- Upper shell of a drone: it houses electronics and guides two batteries. Origin on the deck, in mm; x left, y aft, z up.
- Deck: M3 inserts at x ±20, y -84, 52 and 116; kerbed cable openings at (0, -84), (0, 76) and (±54, -105.5).
- Batteries, 2.08 kg each, 52 wide and 88 high, slide in from the tail: centres x ±58, y -94 to 134. Grooves in their tops take 3 mm rails.
- Battery plugs: x ±54, z 44, ahead of the packs.
- Tail: button z 19, battery locks z 48, 25 mm fan z 76.
- Circuit board, 52 wide: screws x ±21, y -63 and 31, seat z 11.
- Electronics shelf: x ±40, y -54 and 74, seat z 96.
- Lid: seam z 106; M3 at (±64, -77), (±64, 60), (±46, 116).
- Nose shell joins at y -112.5. Strobes, 17 mm, at y -20 on the seam; USB socket on the right, y 16, z 100.
- Rain, sun, -20 to 45 °C; 300 a year.

The packs leave a gap 64 mm wide between them and a layer above them. So the shell is a hollow spine, 62 mm wide, that opens into a tray at z 89. That leaves at least 1 mm beside and above each pack, and the spine's inside takes the 52 mm board. A bulkhead across the front carries the plugs.

ASA stands sun and rain and needs no paint. At 300 a year a mould pays for a shape with this many bosses. Walls are 2 mm.

The spine narrows downward, so one core draws out of the top and forms tray, spine and bosses together. Only the USB window needs a slide. The holes for plugs, fan, locks and button lie in upright walls, so they are drilled afterwards and the tool stays simple.

Lid and shelf screw into inserts, as they come off for service. The circuit board's screws cut their own thread. The upper battery rails hang under the tray and are pointed at the tail, to find the grooves.

The part in build123d (millimetres):

```python
"""Upper body. Here the deck lies at z = 401, so heights are 401 more than the brief's; x and y are the same."""

import functools
import math
from collections import namedtuple
from build123d import *

DRAFT, CORE_DRAFT = 1, 0.6
INSERT_D = 4
PILOT_D = 2.3
CLEAR_M3 = 3.4
DECK_Z = 401
SEAM_Z = 507
HALF_W = 76.5
STEP_Y = -112.5
SHELL_T = 2
SPINE_SCREWS = [(20, -84), (20, 52), (20, 116)]
LID_OUTLINE = [(54, -156), (HALF_W, STEP_Y), (HALF_W, 98), (48, 136)]
LID_SCREWS = [(49, -145), (64, -77), (64, 60), (46, 116)]
LID_CORNER = 11
TRAY_Z, TRAY_EDGE_Z, SPINE_W, SPINE_END, BULKHEAD_Y = 490, 496, 31, 130.2, -96
STROBE_Y, STROBE_D, STROBE_RING, STROBE_X, STROBE_SEAT = -20, 17, 24, 78.5, 6.3
USB_Y, USB_Z, USB_PITCH = 16, 501.3, 20
KERB_T = 1.3
SHELL_PLAY = 0.15
FAN_Z = 477
FAN_WAY = 22
FAN_SCREWS = [(-10, -10), (10, 10)]
PACK_X = 58
PACK_H = 88
PACK_FRONT = -94
PACK_Z = DECK_Z + PACK_H / 2
RAIL_W, RAIL_H, RAIL_END, CONTACT_PITCH, CONTACT_D, CONTACT_L = 3, 3, 100, 14, 6, 14  # the rails' ends stop the packs
RAIL_TIP = 1.4
RAIL_TAPER = 10
CONTACT_X, CONTACT_FLOAT, DATA_D, DATA_L, DATA_Z = PACK_X - 4, 1, 1.5, 11, 7.5  # plus is the outer contact in both bays; the data pins mate last, and wipe 4 mm
LATCH_X = 17
LATCH_Z = 449
BUTTON_Z = 420
CARRIER_AT = (0, -16, 412)
CARRIER_HOLES = [(x, y) for x in (-21, 21) for y in (-47, 47)]
SHELF_AT = (0, 10, 497)
SHELF_HOLES = [(x, y) for x in (-40, 40) for y in (-64, 64)]
LEAD_Y, FRONT_WAY_Y, REAR_WAY_Y = -105.5, -84, 76
Bore = namedtuple("Bore", "at along d depth tap tap_depth sink ream", defaults=(0, 0, 0, 0))


def sin(angle):
    return math.sin(math.radians(angle))


def tan(angle):
    return math.tan(math.radians(angle))


def both(points):
    """Points on the left and their mirror images, once round."""
    return [*points, *((-p[0], *p[1:]) for p in reversed(points))]


def corners(x0, x1, y0, y1):
    return [(x1, y0), (x1, y1), (x0, y1), (x0, y0)]


def inset(points, by):
    """An anticlockwise polygon with its sides moved in, all alike or each by its own amount (side k ends at point k)."""
    sides = []
    for k, b in enumerate(points):
        a = points[k - 1]
        length = math.dist(a[:2], b[:2])
        nx, ny = (b[1] - a[1]) / length, (a[0] - b[0]) / length
        sides.append((nx, ny, nx * a[0] + ny * a[1] - (by[k] if isinstance(by, list) else by)))
    return [((c * e - b * f) / (a * e - b * d), (a * f - c * d) / (a * e - b * d)) for (a, b, c), (d, e, f) in zip(sides, sides[1:] + sides[:1])]


def outline(points, radius=0, plane=Plane.XY):
    """A polygon with round corners; a third number gives a corner its own radius."""
    marks = []
    for k, point in enumerate(points):
        p, r = Vector(*point[:2]), point[2] if len(point) > 2 else radius
        a, b = ((Vector(*points[j % len(points)][:2]) - p).normalized() for j in (k - 1, k + 1))
        half = a.get_angle(b) / 2
        marks.append((p + a * (r / tan(half)), p + (a + b).normalized() * (r / sin(half) - r), p + b * (r / tan(half))) if r else (p, None, p))
    edges = []
    for (start, middle, end), following in zip(marks, marks[1:] + marks[:1]):
        if middle is not None:
            edges.append(Edge.make_three_point_arc(start, middle, end))
        if (following[0] - end).length > 1e-6:
            edges.append(Edge.make_line(end, following[0]))
    return plane.from_local_coords(Face(Wire(edges)))


def level(z):
    return Plane.XY.offset(z)


def prism(points, z0, z1, radius=0, plane=Plane.XY):
    return Solid.extrude(outline(points, radius, plane.offset(z0)), plane.z_dir * (z1 - z0))


def block(x0, x1, y0, y1, z0, z1, radius=0):
    return prism(corners(*sorted((x0, x1)), *sorted((y0, y1))), z0, z1, radius)


def tapered(points, z0, z1, radius=0, draft=DRAFT, plane=Plane.XY):
    """An anticlockwise outline at z0, drawn toward z1 and narrowing by the draft."""
    solid = Solid.extrude_taper(outline(points, radius), (0, 0, abs(z1 - z0)), draft)
    return plane.offset(z0).from_local_coords(solid if z1 > z0 else solid.mirror(Plane.XY))


def grown(opening, by):
    """The corners of an opening (x0, x1, y0, y1), further out all round."""
    return inset(corners(*opening), -by)


def rod(a, b, d):
    run = Vector(b) - Vector(a)
    return Solid.make_cylinder(d / 2, run.length, Plane(Vector(a), z_dir=run))


def peg(root, tip, d, draft=CORE_DRAFT):
    """A moulded boss or core pin, d across at its tip."""
    run = Vector(tip) - Vector(root)
    return Solid.make_cone(d / 2 + run.length * tan(draft), d / 2, run.length, Plane(Vector(root), z_dir=run))


def turned(profile, at=(0, 0, 0), along=(0, 0, 1)):
    """A profile of (radius, height) points revolved about an axis."""
    return Plane(Vector(at), z_dir=Vector(along)).from_local_coords(Solid.revolve(outline(profile, plane=Plane.XZ), 360, Axis.Z))


def bored(holes):
    """What drills, reamers, taps and countersinks take out."""
    solids = []
    for h in holes:
        r, core = (h.tap or h.ream or h.d) / 2, (h.ream or h.d) / 2
        mouth = [(h.sink / 2, -0.5), (h.sink / 2, 0), (r, h.sink / 2 - r)] if h.sink else [(r, -0.5)]
        thread = [(r, h.tap_depth), (core, h.tap_depth)] if h.tap else []
        solids.append(turned([(0, -0.5), *mouth, *thread, (core, h.depth), (0, h.depth + core / tan(59))], h.at, h.along))
    return solids


def spot(place, x=0, y=0, z=0):
    return tuple((place * Pos(x, y, z)).position)


def way(place, x=0, y=0, z=0):
    return tuple(Vector(spot(place, x, y, z)) - place.position)


def facing(at, z_dir):
    """A place whose z axis points along z_dir: a screw's head lies on that side."""
    return Plane(Vector(at), z_dir=Vector(z_dir)).location


FORE = (0, -1, 0)
RIGHT = (-1, 0, 0)
BULKHEAD = Pos(0, BULKHEAD_Y, TRAY_Z) * Rot(-CORE_DRAFT, 0, 0) * Pos(0, 0, PACK_Z - TRAY_Z)
SPINE_TAIL = Pos(0, SPINE_END, TRAY_Z) * Rot(-CORE_DRAFT, 0, 0) * Pos(0, 0, -TRAY_Z)
LATCH_PLATE = SPINE_TAIL * Pos(0, 0, LATCH_Z) * Rot(-90, 0, 0)
FAN_AT = SPINE_TAIL * Pos(0, 0, FAN_Z) * Rot(-90, 0, 0)
STROBES = [facing((side * STROBE_X, STROBE_Y, SEAM_Z), (side, 0, 0)) for side in (1, -1)]


def battery_rail(x, root, tip):
    """Pointed at the tail, where the pack meets it."""
    side = [(RAIL_W / 2, PACK_FRONT + 4), (RAIL_W / 2, RAIL_END - RAIL_TAPER), (RAIL_TIP / 2, RAIL_END)]
    return tapered([(x + across, y) for across, y in both(side)], root, tip, draft=CORE_DRAFT)


WAY_R, DECK_WAYS = 3, [(-13, 13, FRONT_WAY_Y - 9, FRONT_WAY_Y + 9), (-8, 8, REAR_WAY_Y - 4, REAR_WAY_Y + 4),
                       *((x - 11.5, x + 11.5, LEAD_Y - 4, LEAD_Y + 4) for x in (-CONTACT_X, CONTACT_X))]


def centred(size):
    return corners(-size[0] / 2, size[0] / 2, -size[1] / 2, size[1] / 2)


LATCH_PLATE_SCREWS = both([(20, -9), (20, 9)])


@functools.cache
def upper_skin(wall=0):
    """The tray under the lid, the spine between the batteries and the bulkhead in front of them. With a wall: the room, open to the top and the front."""
    front, floor = STEP_Y - 50, TRAY_Z + wall
    plan = both([(HALF_W, front), *LID_OUTLINE[2:]])
    rings = [outline(inset(plan, by), LID_CORNER - wall, level(z)) for z, by in ((floor, 6 + 0.4 * wall), (TRAY_Z + 2.2 + 0.7 * wall, 2.2 + 0.7 * wall), (TRAY_EDGE_Z + 0.4 * wall, 0.2 + wall), (SEAM_Z, wall))]
    foot = both([(HALF_W - 0.4, front, 0), (HALF_W - 0.4, STEP_Y + 4, 3), (HALF_W - 9, BULKHEAD_Y, 5), (SPINE_W, BULKHEAD_Y, 3), (SPINE_W, SPINE_END, 4)])
    radii = [p[2] and p[2] + (wall if abs(p[0]) == SPINE_W and p[1] < 0 else -wall / 2) for p in foot]
    with BuildPart() as skin:
        loft(rings[:3])  # the tray's lower edge rolls under
        loft(rings[2:], ruled=True)
        top = TRAY_EDGE_Z + 2
        add(tapered([(*p, r) for p, r in zip(inset(foot, wall - (top - TRAY_Z) * tan(CORE_DRAFT)), radii)], top, DECK_Z + wall, draft=CORE_DRAFT))
        if not wall:
            add(block(-90, 90, front - 9, STEP_Y, DECK_Z - 1, SEAM_Z + 1), mode=Mode.SUBTRACT)
    return skin.part


def strobe_rings(side, wall):
    """Half rings round the strobes, above (1) or below (-1) the seam, with the seats that tie them to the wall; and their openings."""
    half, r, seat = block(-99, 99, -99, 99, SEAM_Z, SEAM_Z + side * 30), STROBE_RING / 2 - (side < 0), STROBE_X - STROBE_SEAT
    rings = [turned([(0, -STROBE_SEAT + 0.5), (r, -STROBE_SEAT + 0.5), (r, -2), (STROBE_D / 2 + 1.5, 0), (0, 0)], spot(s), way(s, z=1)) & half for s in STROBES]
    seats = [tapered(corners(*sorted((x * (seat - 0.2), x * 90)), STROBE_Y - r - 0.5, STROBE_Y + r + 0.5), SEAM_Z + side * 19, SEAM_Z, draft=CORE_DRAFT) & wall for x in (1, -1)]
    return rings + seats, [rod(spot(s, z=-8), spot(s, z=1), STROBE_D + 0.2) for s in STROBES]


USB_FACE = -HALF_W - 0.6
USB_SIDE = Plane((USB_FACE, USB_Y, USB_Z), x_dir=FORE, z_dir=RIGHT)


def upper_body_moulding():
    floor, tray = DECK_Z + SHELL_T, TRAY_Z + SHELL_T
    with BuildPart() as body:
        add(upper_skin())
        add(prism(centred((30, 9.4)), -5, 0, 4.6, USB_SIDE))
        rings, openings = strobe_rings(-1, upper_skin(1))
        add(upper_skin(SHELL_T), mode=Mode.SUBTRACT)
        add(rings)
        add(openings, mode=Mode.SUBTRACT)
        # Seat and window of the USB-C socket
        add(block(USB_FACE, USB_FACE + 3, USB_Y - 15, USB_Y + 15, TRAY_Z, SEAM_Z) & upper_skin(1))
        add([prism(centred((12, 7)), -4, 1, 3, USB_SIDE), *(rod(USB_SIDE.from_local_coords((x, 0, -4)), USB_SIDE.from_local_coords((x, 0, 1)), 2.9) for x in (-USB_PITCH / 2, USB_PITCH / 2))], mode=Mode.SUBTRACT)
        # Bosses for lid, shelf and carrier board
        for x, y in both(LID_SCREWS[1:]):
            add(peg((x, y, tray - 0.5), (x, y, SEAM_Z), 7.6))
            add([rod((x, y, SEAM_Z), (x, y, SEAM_Z - 7), INSERT_D), peg((x, y, SEAM_Z - 6), (x, y, tray), 3.6)], mode=Mode.SUBTRACT)
        for x, y in SHELF_HOLES:
            add(peg((x, y + SHELF_AT[1], tray - 0.5), (x, y + SHELF_AT[1], SHELF_AT[2]), 7.6))
            add(rod((x, y + SHELF_AT[1], SHELF_AT[2]), (x, y + SHELF_AT[1], TRAY_Z + 1.6), INSERT_D), mode=Mode.SUBTRACT)
        for x, y in CARRIER_HOLES:
            add(peg((x, y + CARRIER_AT[1], floor - 0.5), (x, y + CARRIER_AT[1], CARRIER_AT[2]), 6.4))
            add(rod((x, y + CARRIER_AT[1], CARRIER_AT[2]), (x, y + CARRIER_AT[1], floor), PILOT_D), mode=Mode.SUBTRACT)
        # Upper battery rails, screw holes and cable ways
        add([battery_rail(x, TRAY_Z, PACK_Z + PACK_H / 2 - RAIL_H) for x in (-PACK_X, PACK_X)])
        add([rod((x, y, DECK_Z), (x, y, floor), CLEAR_M3) for x, y in both(SPINE_SCREWS)], mode=Mode.SUBTRACT)
        add([prism(grown(opening, KERB_T + SHELL_PLAY), DECK_Z - 1, floor + 0.5, WAY_R + KERB_T) for opening in DECK_WAYS], mode=Mode.SUBTRACT)
    return body.part


CONNECTORS = [BULKHEAD * Pos(side * CONTACT_X, -SHELL_T, 0) * Rot(90, 0, 0) for side in (1, -1)]
CONNECTOR_SCREWS = [(0, -8.5), (0, 8.5)]
CONTACTS = [(x, y, *size) for x in (-CONTACT_PITCH / 2, CONTACT_PITCH / 2) for y, size in ((0, (CONTACT_D, CONTACT_L)), (-DATA_Z, (DATA_D, DATA_L)), (DATA_Z, (DATA_D, DATA_L)))]
UPPER_BODY_HOLES = [
    *(Bore(spot(c, x, y, -SHELL_T), way(c, z=1), d + 2 * CONTACT_FLOAT, 3) for c in CONNECTORS for x, y, d, _ in CONTACTS),
    *(Bore(spot(FAN_AT, x, y), way(FAN_AT, z=-1), d, 3) for x, y, d in ((0, 0, FAN_WAY), *((*p, 2.9) for p in FAN_SCREWS))),
    *(Bore(spot(c, x, y, -SHELL_T), way(c, z=1), CLEAR_M3, 3) for c in CONNECTORS for x, y in CONNECTOR_SCREWS),
    *(Bore(spot(LATCH_PLATE, x, y), way(LATCH_PLATE, z=-1), CLEAR_M3, 3) for x, y in LATCH_PLATE_SCREWS + both([(LATCH_X, 0)])),
    Bore(spot(SPINE_TAIL, z=BUTTON_Z), way(SPINE_TAIL, y=-1), 7.2, 3)]

with BuildPart() as body:
    add(upper_body_moulding())
    add(bored(UPPER_BODY_HOLES), mode=Mode.SUBTRACT)

result = body.part
```
